One of two opposite sides of a lantern's peaked roof, which also carry the handle. Datum: eave plane and lantern axis.

- Below the eaves it joins corner posts with inner faces 49.5 mm out; overlap at least 12 mm.
- The front and rear sides lean 24° from upright and rise 70 mm. Close the seams with them, and leave a flue at least 30 mm square.
- Above, a round 0.5 mm cap has its rim 34 mm out and 90 mm up, its top sloping 30°. Hold it down; it braces the two sides apart.
- The handle turns on a 3.5 mm shoulder 105.5 mm up. Its inner face is 31.5 mm out, and an 8 mm washer bears on this part's back.
- Pull: 16 N upwards at the pivot.
- A pierced star about 20 mm across, with ornament round it.
- At most 40 g; silver colour, unplated. 1,000 a year, no dies.

The pull should not pass through a joint near the hot cap, so skirt, slope, tongue and ear are one piece of sheet. From the flue the tongue flares outwards, hooks over the cap's rim and turns upright as the ear, with a 3.7 mm hole for the shoulder.

In 0.5 mm nickel silver it weighs about 34 g; 0.7 mm would give 48 g. The flue edge is 33 mm wide and 13.2 mm inside the ear: 16 × 13.2 / (33.3 × 0.5² / 6) ≈ 150 MPa, before the cap helps. First local yield is estimated close to the full load, so this needs a pull test.

The skirt is 14.5 mm high. Laps 5 mm wide run along both hips, under the next panels, for solder.

A laser cuts the blank and marks the ornament 0.12 mm deep. Its rings and star border are broken strokes, so no line closes round the star and weakens the sheet there. The brake does the folds.

The part in CadQuery (millimetres):

```python
"""Ear panel. The tongue hooks over the cap and runs on as the handle's ear, so the lantern doesn't hang from the cap; the cap props the tongues apart."""

import cadquery as cq
from math import acos, atan2, cos, degrees, radians, sin, tan

T = 0.5  # all sheet
BEND_R = 0.5  # inside every fold
GAP = 0.05  # solder in a lap
WIDTH = 100
FLOOR_W = WIDTH - 2 * (T + GAP)
WALL_X = FLOOR_W / 2 - T / 2  # middle of the floor's edges and the roof's skirts
SKIRT, ROOF_H, ROOF_LEAN = 14.5, 70, 24
TONGUE_H, TONGUE_LEAN = 20.5, 40
TIP_W = 13
CAP_SLOPE = 30
EAR_X, EAR_R, EAR_HOLE, PIVOT_H = 31.5, 4.5, 3.7, 105.5  # outer face, round top, rivet's hole and its height
LAP_W, LAP_START, LAP_L = 5, 3, 79  # along the hips, under the next panel
EAR_INSET = 1.4
STAR_AT, STAR_R, STAR_WAIST, STAR_POINTS = 35, 10.5, 5, 5  # STAR_AT: up the slope
LINE_W, LINE_DEPTH = 0.3, 0.12  # the chased rosette is marked lightly by the laser
STROKE_ANGLE, STROKE_SHORT = 10, 1  # rings and border are separate strokes, with whole metal between them
RINGS, BORDER_R, BORDER_WAIST = (18, 21.5), 17, 7.5
SCALLOPS, SCALLOP_AT, SCALLOP_RADII = 27, 22.5, (1.1, 2.3)
BEAD_AT, BEAD_R, BEAD_ANGLES = 15, 1.4, (21, 36, 51)  # between two points of the star


def leaning(start, lean, length):
    """The point that lies so far up a line which leans inward from start."""
    return start[0] - length * sin(radians(lean)), start[1] + length * cos(radians(lean))


EAVE = (WALL_X, 0)
THROAT = leaning(EAVE, ROOF_LEAN, ROOF_H / cos(radians(ROOF_LEAN)))
RIM = leaning(THROAT, -TONGUE_LEAN, TONGUE_H / cos(radians(TONGUE_LEAN)))
EAR_FOOT = leaning(RIM, 90 - CAP_SLOPE, (RIM[0] - EAR_X + T / 2) / cos(radians(CAP_SLOPE)))
EAR_LINE = [(WALL_X, -SKIRT), EAVE, THROAT, RIM, EAR_FOOT, (EAR_FOOT[0], PIVOT_H + EAR_R)]
HIP_Y = WALL_X - (T + GAP) / cos(radians(ROOF_LEAN))
HIP_ANGLE = degrees(acos(sin(radians(ROOF_LEAN)) ** 2))
STAR_X, STAR_Z = leaning(leaning(EAVE, ROOF_LEAN, STAR_AT), ROOF_LEAN - 90, T / 2)
SLOPE = cq.Plane(
    origin=(STAR_X, 0, STAR_Z), xDir=(0, 1, 0), normal=(cos(radians(ROOF_LEAN)), 0, sin(radians(ROOF_LEAN)))
)  # outer face, at the star


def strip(plane, line):
    """Section of a strip that is folded at each corner of its middle line."""
    line = [cq.Vector(*point) for point in line]
    folds = [(BEND_R + T / 2) * tan((b - a).getAngle(c - b) / 2) for a, b, c in zip(line, line[1:], line[2:])]
    trims = [0, *folds, 0]  # from each corner to where its bend begins
    left, right = [], []
    for a, b, trim_a, trim_b in zip(line, line[1:], trims, trims[1:]):
        along = (b - a).normalized()
        out = cq.Vector(-along.y, along.x, 0) * (T / 2)
        start, end = a + along * trim_a, b - along * trim_b
        left.append((start + out, end + out))
        right.insert(0, (end - out, start - out))
    first = right[-1][1]
    section = cq.Workplane(plane).moveTo(first.x, first.y)
    for side in (left, right):
        for k, (start, end) in enumerate(side):
            if k:
                section = section.tangentArcPoint(start, relative=False)
            else:
                section = section.lineTo(start.x, start.y)
            section = section.lineTo(end.x, end.y)
    return section.close()


def star(tip, waist):
    """Corners of an upright star."""
    return [
        cq.Vector(*leaning((0, 0), 180 * k / STAR_POINTS, waist if k % 2 else tip)) for k in range(2 * STAR_POINTS)
    ]


def border():
    """Both ends of each stroke of the star's border."""
    corners = star(BORDER_R, BORDER_WAIST)
    sides = [(a, b, (b - a).normalized() * STROKE_SHORT) for a, b in zip(corners, corners[1:] + corners[:1])]
    return [(a + short, b - short) for a, b, short in sides]


def arc_stroke(radius, angle):
    """Outline of a round-ended stroke on an arc that spans the angle, halfway at +x."""
    inner, outer = radius - LINE_W / 2, radius + LINE_W / 2
    x, y = cos(radians(angle / 2)), sin(radians(angle / 2))
    return (
        cq.Workplane("XY")
        .moveTo(inner * x, -inner * y)
        .threePointArc((inner, 0), (inner * x, inner * y))
        .tangentArcPoint((outer * x, outer * y), relative=False)
        .threePointArc((outer, 0), (outer * x, -outer * y))
        .tangentArcPoint((inner * x, -inner * y), relative=False)
        .close()
        .val()
    )


def rosette(side):
    """Rings, scallops and beads round the star."""
    for radius in RINGS:
        stroke = arc_stroke(radius, STROKE_ANGLE)
        side = (
            side.polarArray(0, 90, 360, SCALLOPS)
            .eachpoint(lambda loc: stroke.moved(loc), True)
            .cutBlind(-LINE_DEPTH)
        )
    for start, end in border():
        along = end - start
        side = (
            side.pushPoints([((start + end) * 0.5).toTuple()])
            .slot2D(along.Length + LINE_W, LINE_W, degrees(atan2(along.y, along.x)))
            .cutBlind(-LINE_DEPTH)
        )
    for angle in BEAD_ANGLES:
        side = (
            side.polarArray(BEAD_AT, 90 + angle, 360, STAR_POINTS)
            .circle(BEAD_R + LINE_W / 2)
            .circle(BEAD_R - LINE_W / 2)
            .cutBlind(-LINE_DEPTH)
        )
    for radius in SCALLOP_RADII:
        stroke = arc_stroke(radius, 180)
        side = (
            side.polarArray(SCALLOP_AT, 90, 360, SCALLOPS)
            .eachpoint(lambda loc: stroke.moved(loc), True)
            .cutBlind(-LINE_DEPTH)
        )
    return side


def panel(line, inset, top):
    """One side of the roof, facing +x: skirt, slope with its star, and a tongue that carries the cap."""
    edge = [(WALL_X - inset, -SKIRT), (WALL_X - inset, 0), (THROAT[0] - inset, ROOF_H), (TIP_W / 2, line[3][1]), *top]
    outline = (
        cq.Workplane("YZ")
        .polyline([(-y, z) for y, z in reversed(edge)] + edge)
        .threePointArc((0, PIVOT_H + EAR_R), (-EAR_R, PIVOT_H))
        .close()
        .extrude(WIDTH)
    )
    side = (
        strip("XZ", line)
        .extrude(WALL_X, both=True)
        .intersect(outline)
        .copyWorkplane(cq.Workplane(SLOPE))
        .polyline(star(STAR_R, STAR_WAIST))
        .close()
        .cutBlind(-T)
    )
    return rosette(side)


hip = cq.Vector(-tan(radians(ROOF_LEAN)), -tan(radians(ROOF_LEAN)), 1).normalized()
lap_plane = cq.Plane(
    origin=cq.Vector(WALL_X, HIP_Y, 0) + hip * LAP_START, xDir=hip.cross(SLOPE.zDir), normal=hip
)
lap = strip(lap_plane, [(-EAR_INSET, 0), (0, 0), leaning((0, 0), HIP_ANGLE - 90, LAP_W)]).extrude(LAP_L)

side = (
    panel(EAR_LINE, EAR_INSET, [(TIP_W / 2, EAR_FOOT[1]), (EAR_R, PIVOT_H)])
    .union(lap)
    .union(lap.mirror("XZ"))
    .copyWorkplane(cq.Workplane("YZ", origin=(EAR_X, 0, 0)))
    .pushPoints([(0, PIVOT_H)])
    .hole(EAR_HOLE, T)
)

result = side
```
